In a steering servo's gear train, this wheel takes the drive from the motor. An 11-tooth pinion (module 0.3, 20°, shifted +0.36) turns it at 6.15 mm centres, at up to 6,600 rpm in grease, with 5.1 N on the teeth at stall. It is pressed onto a 12-tooth steel pinion's stub, which has module 0.3 teeth (20°, shifted +0.3, thinned by 0.03 mm) ground to 3.6 mm over their tips. Measured up from the deck, the motor pinion's teeth stand from 0.2 to 2.0 mm, and the stub runs from 0.8 mm to its shoulder at 1.9 mm. A fixed wall stands 4.9 mm from the wheel's axis. Yearly quantity: 20,000.

The centres fix the tooth count: 2 × 6.15 / 0.3 = 41, less the pinion's 11, leaves 30. The pinion is shifted outwards, so the wheel is shifted inwards by the same 0.36 and the centres stay standard. Its tips then reach 4.69 mm and clear the wall by 0.2 mm.

With only 5.1 N to carry, a 1 mm face in brass is enough, and brass turns, broaches and hobs quickly. At 1 mm the wheel sits against the shoulder and leaves 0.1 mm of the stub standing out below to take the thrust.

The hole is bored to 3.2 mm and broached with a slot for each of the stub's teeth. The slots' floors are 0.015 mm tight on the ground tips, which centres the wheel, while the slots' sides carry the torque.

The part in build123d (millimetres):

```python
"""First wheel. The origin is on its underside, 0.9 mm above the deck."""

from math import acos, cos, degrees, pi, radians, sin, tan
from typing import NamedTuple
from build123d import *

class Gear(NamedTuple):
    module: float
    teeth: int
    shift: float
    z: float  # underside of the teeth in the servo, where the deck is at 14.3
    width: float
    bore: float
    backlash: float = 0.02  # by which its teeth are thinned

    @property
    def pitch_r(self):
        return self.module * self.teeth / 2

    @property
    def tip_r(self):
        return self.pitch_r + self.module * (1 + self.shift)

    @property
    def root_r(self):
        return self.tip_r - 2.25 * self.module

    @property
    def top(self):
        return self.z + self.width


FINE = 0.3
SHIFT = 0.3
MOTOR_SHIFT = 0.36
PRESSURE_ANGLE, FAST_BACKLASH = 20, 0.03  # the fast stages' play hardly reaches the output
PIN_D = 2
FAST_PLAY = 0.03
WHEEL_1 = Gear(FINE, 30, -MOTOR_SHIFT, 15.2, 1, 3.2, FAST_BACKLASH)
PINION_1 = Gear(FINE, 12, SHIFT, WHEEL_1.top, 3.2, PIN_D + FAST_PLAY, FAST_BACKLASH)
STUB_PRESS = 0.015


def polar(centre, radius, angle):
    return centre[0] + radius * cos(radians(angle)), centre[1] + radius * sin(radians(angle))


def teeth_plan(gear):
    """Involute teeth; the first points along +x."""
    alpha = radians(PRESSURE_ANGLE)
    base_r = gear.pitch_r * cos(alpha)
    thickness = gear.module * (pi / 2 + 2 * gear.shift * tan(alpha)) - gear.backlash

    def half_angle(r):
        roll = acos(min(base_r / r, 1))
        return degrees(thickness / (2 * gear.pitch_r) + tan(alpha) - alpha - tan(roll) + roll)

    start_r = max(base_r, gear.root_r)
    radii = [start_r + (gear.tip_r - start_r) * k for k in (0, 0.15, 0.4, 0.7, 1)]
    step = 360 / gear.teeth
    with BuildSketch(mode=Mode.PRIVATE) as plan:
        with BuildLine():
            for k in range(gear.teeth):
                rise, fall = ([polar((0, 0), r, k * step + s * half_angle(r)) for r in radii] for s in (-1, 1))
                foot, heel, next_foot = (polar((0, 0), gear.root_r, n * step + s * half_angle(start_r)) for n, s in ((k, -1), (k, 1), (k + 1, -1)))
                if start_r > gear.root_r:
                    Line(foot, rise[0])
                    Line(fall[0], heel)
                Spline(rise)
                RadiusArc(rise[-1], fall[-1], -gear.tip_r)
                Spline(fall)
                RadiusArc(heel, next_foot, -gear.root_r)
        make_face()
    return plan.sketch


def hole_plan(gear, mate):
    """A wheel's drilled and broached hole: a slot for each stub tooth of the pinion that it is pressed onto."""
    with BuildSketch(mode=Mode.PRIVATE) as plan:
        add(teeth_plan(mate._replace(backlash=0)))
        Circle(mate.pitch_r - STUB_PRESS / 2, mode=Mode.INTERSECT)
        Circle(gear.bore / 2)
    return plan.sketch


gear = WHEEL_1
mate = PINION_1

with BuildPart() as part:
    extrude(teeth_plan(gear), gear.width, dir=(0, 0, 1))
    extrude(hole_plan(gear, mate), gear.width, dir=(0, 0, 1), mode=Mode.SUBTRACT)

result = part.part
```
